Two openings on a diffusion pump's sight housing, one for filling and one for draining, each need a closure that holds vacuum against hot silicone oil. Each opening is a steel boss 36 mm across with an M20 × 1.5 thread. The thread begins 2.7 mm below the boss's face and is 23.3 mm long. Above it lies a recess 29.6 mm wide and 2.7 mm deep for an O-ring of 20.2 × 3.53 mm. The closure is taken out with an ordinary spanner at every oil change. At 60 pumps a year that is 120 pieces.

The plug has to press an O-ring flat and come out many times. Stainless steel needs no coating that could wear into the oil. It is turned from 32 mm hexagon bar, so the head's flats need no cutting.

The head is wide enough for the seal: even at the flats it covers the 29.6 mm recess all round. With the thread relief described below, it seats metal to metal on the boss, so the O-ring is always squeezed from 3.53 to 2.7 mm, or 24%. The head is 9 mm high for the spanner.

The shank is 24 mm long. The first 2 mm under the head stays plain to centre the O-ring, and a thread relief takes the next 3 mm, so no thread crest cuts the ring. The rest is M20 × 1.5 with a 1 mm chamfer at the tip to find the thread.

The relief lets the head seat. The thread needs at least a pitch, 1.5 mm, to run out. Without a relief, the shank would have to stay plain over the recess's full 2.7 mm to keep the crests off the O-ring, and the run-out would lie right where the boss's thread begins. The plug would jam with some 4.2 mm of room for a 3.53 mm O-ring, which then seals nothing. The relief is 3 mm wide and 17.6 mm across, from 2 to 5 mm below the head. It begins 0.7 mm before the boss's thread, so the plain length stays clear of that thread, and it leaves 19 mm for the plug's own thread and its chamfer.

The model, in build123d:

```python
"""Oil plug."""

from build123d import *

GLAND_AF = 32
PLUG_THREAD = 20
PLUG_L = 24
PLUG_HEAD = 9
RELIEF_AT = 2  # below the head; the boss's thread begins at 2.7
RELIEF_W = 3
RELIEF_D = 17.6


def turned(*profile):
    with BuildPart() as part:
        with BuildSketch(Plane.XZ):
            Polygon(*profile, align=None)
        revolve(axis=Axis.Z)
    return part.part


def hexagon(af, low, high):
    with BuildPart() as part:
        with BuildSketch(Plane.XY.offset(low)):
            RegularPolygon(af / 2, 6, major_radius=False)
        extrude(amount=high - low)
    return part.part


# The thread runs out in the relief, so that the head seats on the boss
RELIEF = [(PLUG_THREAD / 2, -RELIEF_AT - RELIEF_W), (RELIEF_D / 2, -RELIEF_AT - RELIEF_W), (RELIEF_D / 2, -RELIEF_AT), (PLUG_THREAD / 2, -RELIEF_AT)]
PLUG_SHANK = [(PLUG_THREAD / 2 - 1, -PLUG_L), (PLUG_THREAD / 2, 1 - PLUG_L), *RELIEF, (PLUG_THREAD / 2, 0)]

with BuildPart() as plug:
    add(hexagon(GLAND_AF, 0, PLUG_HEAD))
    add(turned((0, -PLUG_L), *PLUG_SHANK, (0, 0)))

result = plug.part
```
